A signal cable leaves the top of a motor through this hood, which must seal it and hold it when someone lifts the 1.3 kg motor by the cable. Origin: midway between two M2 screws, 21.6 mm apart across the motor, on a flat seat; x runs rearward, z up.

- The seat is about 26 mm wide and runs from x = -13.1 to 3.1. The hood may overhang it by 2 mm and be 20 mm high.
- Wires rise through a 12 x 6 mm slot centred at x = -2.6, y = 1.
- The cable is 6 mm thick and leaves forward and sideways at 45 degrees, through x = -7.7, y = 8.6, z = 5.7.
- It arrives with a rubber seal on it, 7.9 mm wide and 2 long, and behind that a square crimp ring, 7.2 mm wide and 2.5 long. The seal is round on top, with straight sides down to a flat foot that presses on the gasket, 4.7 mm below the cable's middle.
- A 1.5 mm foam gasket under the hood should be squeezed to 1 mm.

We build 10,000 motors a year.

The cable comes with its seal and ring already on, so the hood has to drop over it from above. The spout is therefore an arch, open at the bottom. That also lets the mould open straight, without a slide. Glass-filled nylon gives stiffness in 1.3 mm walls.

The hood is 26.2 mm wide and 10.7 mm high. Its front corners are cut at 45 degrees, so the cable leaves square to a flat face. The seal lies in a 7.6 mm arch, tighter than its 7.9 mm, between the wall and a lip at the spout's end. Behind it, the square ring sits in a ribbed pocket, which stops pull, push and twist. Its play is 0.1 mm at the top and, through the mould's draft, 0.3 mm at the ring's foot. The 13 N of a lifted motor goes into the pocket's front wall, about 1.5 mm thick; the ribs take push and twist.

Both screws stand in recesses open to the sides, on 3.5 mm of plastic. Round stops below them, 1 mm high, set the gasket's squeeze however hard the screws are driven.

CAD program (CadQuery, mm):

```python
"""Encoder hood."""

import math
import cadquery as cq

M2_CLEAR = 2.3
MOULD_DRAFT = 0.7
GASKET_GAP = 1
STOP_D = 4
SCALLOP_D = 4.6
SCALLOP_Z = 3.5
HOOD_WALL = 1.3
HOOD_DRAFT = 2
HOOD_EDGE = 0.7
ENCODER_HOOD_H = 10.7
ENCODER_SCREW_Y = 10.8
ENCODER_SHOULDER_R = 3.5
ENCODER_HOOD_PLAN = [(-10.9, 5.6), (-3.4, 13.1), (3.7, 13.1)]
ENCODER_D, ENCODER_ENTRY, ENCODER_HEADING = 6, (-7.7, 8.6, 5.7), 135
SPOUT_L, SPOUT_WALL, SPOUT_EDGE = 2.9, 0.9, 0.7
SEAL_L = 2
SEAL_WALL = 0.8
CABLE_PLAY = 0.2
CRIMP_LAND = 0.6
CRIMP_L = 2.5
CRIMP_PLAY = 0.1
CRADLE_FRONT, CRADLE_RIB, CRADLE_LAND = 1.6, 0.9, 1  # the crimp ring's pocket holds the lead against pull, push and twist


def tan(angle):
    return math.tan(math.radians(angle))


def polar(r, angle):
    return r * math.cos(math.radians(angle)), r * math.sin(math.radians(angle))


def drafted(outline, start, end, angle):
    """An outline extruded from z = start to end, narrowing by its draft."""
    return cq.Workplane("XY", origin=(0, 0, start)).placeSketch(outline).extrude(end - start, taper=angle)


def port_at(entry, heading):
    """Where a lead leaves its hood: z points out along it, y up."""
    return cq.Plane(origin=entry, xDir=(*polar(1, heading + 90), 0), normal=(*polar(1, heading), 0))


CRIMP_Z = -CRADLE_FRONT - CRIMP_L


def encoder_hood_plan(inset=0.0):
    points = [(x, -y) for x, y in ENCODER_HOOD_PLAN] + ENCODER_HOOD_PLAN[::-1]
    plan = cq.Wire.makePolygon([cq.Vector(x, y, 0) for x, y in points], close=True)
    if inset:
        plan = plan.offset2D(-inset, "intersection")[0]
    return cq.Sketch().face(plan).vertices().fillet(0.6 if inset else 1.2)


def scallops(y, d):
    """Slots round both hood screws, open to the sides."""
    return cq.Sketch().push([(0, y + 3), (0, -y - 3)]).slot(6, d, angle=90)


def screw_walls(y, height):
    """The walls round both scallops, run into the hood's rear wall."""
    width = SCALLOP_D + 1.8
    links = cq.Sketch().push([(width / 2, y), (width / 2, -y)]).rect(width, SCALLOP_D)
    return drafted(scallops(y, width), height, 0, MOULD_DRAFT).union(drafted(links, height, 0, MOULD_DRAFT))


def along_lead(entry, heading, start, end, width):
    """A rectangle in a hood's plan, between two distances out from the lead's entry."""
    dx, dy = polar((start + end) / 2, heading)
    return cq.Sketch().push([(entry[0] + dx, entry[1] + dy)]).rect(end - start, width, angle=heading)


def arch(width, entry):
    """A round head about the lead, on flanks that open down to the hood's rim."""
    (x, y), drop = polar(width / 2, MOULD_DRAFT), entry[2] - GASKET_GAP
    foot = x + (drop + y) * tan(MOULD_DRAFT)
    return (
        cq.Sketch()
        .arc((x, y), (0, width / 2), (-x, y))
        .segment((-x, y), (-foot, -drop))
        .segment((-foot, -drop), (foot, -drop))
        .segment((foot, -drop), (x, y))
        .assemble()
    )


def tunnel(entry, heading, start, end, width, edge=0.0):
    """An arch along the lead, whose ends lean by the draft; edge rounds its outer end."""
    port = port_at(entry, heading)
    solid = (
        cq.Workplane(port)
        .workplane(offset=start)
        .placeSketch(arch(width, entry))
        .extrude(end - start)
        .intersect(drafted(along_lead(entry, heading, start, end, 2 * width), GASKET_GAP, entry[2] + width, MOULD_DRAFT))
    )
    if edge:
        solid = solid.faces(cq.selectors.DirectionMinMaxSelector(port.zDir)).edges("not <Z").fillet(edge)
    return solid


def spout_width(cable):
    return cable + 2 * (SEAL_WALL + SPOUT_WALL)


def finished_hood(outside, room, height, screw_y, entry, heading, cable):
    """It goes on from above, over the lead with its seal and crimp ring."""
    ceiling, crimp, back = height - HOOD_WALL, cable + 2 * CRIMP_LAND, CRIMP_Z - CRIMP_PLAY
    lean = (ceiling - GASKET_GAP) * tan(MOULD_DRAFT)
    pocket_w = crimp + CRIMP_PLAY + 2 * lean
    cradle = drafted(along_lead(entry, heading, back - CRADLE_RIB - 2 * lean, SPOUT_L, pocket_w + 2 * (CRADLE_RIB + lean)), ceiling, GASKET_GAP, MOULD_DRAFT)
    cavity = max(room.cut(screw_walls(screw_y, height)).cut(cradle).solids().vals(), key=lambda s: s.Volume())
    screws = cq.Workplane("XY").pushPoints([(0, screw_y), (0, -screw_y)])
    stops = screws.circle(STOP_D / 2).extrude(GASKET_GAP)
    hole = cq.Solid.makeCone(M2_CLEAR / 2 + 0.05, M2_CLEAR / 2, SCALLOP_Z)
    return (
        outside.cut(cavity)
        .union(tunnel(entry, heading, -HOOD_WALL, SPOUT_L, spout_width(cable), SPOUT_EDGE))
        .cut(drafted(scallops(screw_y, SCALLOP_D + 0.15), height, SCALLOP_Z, MOULD_DRAFT))
        .union(stops)  # stops limit the gasket's squeeze
        .cut(hole.translate(cq.Vector(0, screw_y, 0)))
        .cut(hole.translate(cq.Vector(0, -screw_y, 0)))
        .cut(tunnel(entry, heading, CRIMP_Z + 1, SPOUT_L + 1, cable + CABLE_PLAY))
        .cut(tunnel(entry, heading, -lean / 2, SEAL_L + lean / 2, cable + 2 * SEAL_WALL))
        .cut(drafted(along_lead(entry, heading, back - lean, lean - CRADLE_FRONT, pocket_w), GASKET_GAP, ceiling, MOULD_DRAFT))
        .cut(tunnel(entry, heading, back - CRADLE_RIB - 0.5, CRIMP_Z + 1, crimp - 2 * CRADLE_LAND))  # for the cores
    )


half = ENCODER_HOOD_PLAN[-1][1] - (ENCODER_HOOD_H - GASKET_GAP - ENCODER_SHOULDER_R) * tan(HOOD_DRAFT)
side = cq.Workplane("YZ", origin=(0, 0, ENCODER_HOOD_H - ENCODER_SHOULDER_R))
shoulders = (  # the shoulders behind the screws are rounded
    side.rect(3 * half, 4 * ENCODER_SHOULDER_R)
    .extrude(2 * ENCODER_SHOULDER_R)
    .intersect(
        cq.Workplane("XY", origin=(0, 0, ENCODER_HOOD_H - ENCODER_SHOULDER_R))
        .box(8 * ENCODER_SHOULDER_R, 4 * half, 2 * ENCODER_SHOULDER_R, centered=(True, True, False))
    )
    .cut(
        cq.Workplane("YZ", origin=(0, 0, ENCODER_HOOD_H - ENCODER_SHOULDER_R))
        .slot2D(2 * half, 2 * ENCODER_SHOULDER_R)
        .extrude(2 * ENCODER_SHOULDER_R)
    )
)
outside = (
    drafted(encoder_hood_plan(), GASKET_GAP, ENCODER_HOOD_H, HOOD_DRAFT)
    .faces(">Z")
    .edges()
    .fillet(HOOD_EDGE)
    .cut(shoulders)
)
room = drafted(encoder_hood_plan(HOOD_WALL), GASKET_GAP, ENCODER_HOOD_H - HOOD_WALL, HOOD_DRAFT)

result = finished_hood(outside, room, ENCODER_HOOD_H, ENCODER_SCREW_Y, ENCODER_ENTRY, ENCODER_HEADING, ENCODER_D)
```
